In a press brake, a motor sets the bending depth by turning two stop screws of 4 mm lead, each through one of these wheels at 28 rpm, greased and with the screw unloaded; 300 are needed a year. The wheel sits on a 63 mm shaft seat with a key 18 x 11 x 32, between a collar and a thrust bearing 42.2 mm above it, in a housing 134 mm in diameter. A steel worm, single-start and right-hand, of module 3, 40 mm pitch diameter and 46 mm outside, crosses at a right angle 80 mm from the wheel's axis and 22 mm above the collar; 40 of its turns must give one of the wheel, and a jammed drive could load the wheel with up to 184 N m.

The ratio asks for 40 teeth. At module 3 that is a 120 mm pitch circle, which fits the centre distance: (120 + 40) / 2 = 80 mm. I use CuSn12 bronze because it slides well on a steel worm. The blank is turned, then hobbed.

- **Teeth:** they are 24 mm wide and lean 4.3 degrees, the worm's lead angle. A jam puts 184 / 0.06 = 3.1 kN on them. Their 126 mm tip circle leaves 4 mm to the housing all round.
- **Backlash:** 0.3 mm at the pitch circle moves the stop by only 0.3 / (π × 120) × 4 = 0.003 mm.
- **Hub:** at 95 mm diameter it clears the worm by 9.5 mm and leaves 10.5 mm of bronze at the keyway's corners. It is 42 mm long, so it rests on the collar and stays 0.2 mm clear of the bearing, and the screw's thrust doesn't pass through the bronze.

The model, in FreeCAD:

```python
"""Worm wheel, about its own axis. z is the height above the machine's floor: the collar's top is at 2073, the worm's axis at 2095."""

import math
import FreeCAD as App
import Part
from FreeCAD import Vector


def polar(radius, degrees):
    return Vector(radius * math.cos(math.radians(degrees)), radius * math.sin(math.radians(degrees)), 0)


WHEEL_SEAT = 63
WHEEL_Z = (2073, 2115)
WHEEL_HUB = 95
WHEEL_KEY = (18, 11, 32)
WHEEL_KEY_RISE = 4.4
MODULE = 3
WHEEL_TEETH = 40
WHEEL_FACE = 24
WORM_D = 40
BACKLASH = 0.3
WORM_Z = 2095
WORM_LEAD = math.pi * MODULE


def disc(d, z0, z1):
    return Part.makeCylinder(d / 2, z1 - z0, Vector(0, 0, z0))


pitch_r = MODULE * WHEEL_TEETH / 2
base, root, tip = pitch_r * math.cos(math.radians(20)), pitch_r - 1.25 * MODULE + 0.1, pitch_r + MODULE
twist = math.degrees(WHEEL_FACE * MODULE / WORM_D / pitch_r)  # the teeth lean by the worm's lead angle


def involute(r):
    angle = math.acos(min(base / r, 1))
    return math.degrees(math.tan(angle) - angle)


half = math.degrees((WORM_LEAD / 2 - BACKLASH) / 2 / pitch_r) + involute(pitch_r)
flank = [(r, half - involute(r) + foot) for r, foot in ((root, 0.12), (pitch_r, 0), (tip, 0))]  # the hob's rounded tip widens the foot

edges = []
for k in range(WHEEL_TEETH):
    at = k * 360 / WHEEL_TEETH - twist / 2
    rise, fall = [polar(r, at - a) for r, a in flank], [polar(r, at + a) for r, a in flank[::-1]]
    edges.append(Part.Arc(*rise).toShape())
    edges.append(Part.Arc(rise[-1], polar(tip, at), fall[0]).toShape())
    edges.append(Part.Arc(*fall).toShape())
    edges.append(Part.makeLine(fall[-1], polar(root, at + 360 / WHEEL_TEETH - flank[0][1])))

# sweep the profile straight up, turned by a helix
spine = Part.Wire([Part.makeLine(Vector(0, 0, 0), Vector(0, 0, WHEEL_FACE))])
helix = Part.Wire(Part.makeHelix(WHEEL_FACE * 360 / twist, WHEEL_FACE, pitch_r).Edges)
sweep = Part.BRepOffsetAPI.MakePipeShell(spine)
sweep.setAuxiliarySpine(helix, True, 0)
sweep.add(Part.Wire(edges))
sweep.build()
sweep.makeSolid()
teeth = sweep.shape()
teeth.translate(Vector(0, 0, WORM_Z - WHEEL_FACE / 2))

wheel = teeth.fuse(disc(WHEEL_HUB, *WHEEL_Z)).removeSplitter()
wheel = wheel.cut(disc(WHEEL_SEAT, *WHEEL_Z))
keyway = Part.makeBox(WHEEL_SEAT / 2 + WHEEL_KEY_RISE, WHEEL_KEY[0], WHEEL_Z[1] - WHEEL_Z[0],
                      Vector(0, -WHEEL_KEY[0] / 2, WHEEL_Z[0]))
wheel = wheel.cut(keyway)

result = wheel
Part.show(result)
```
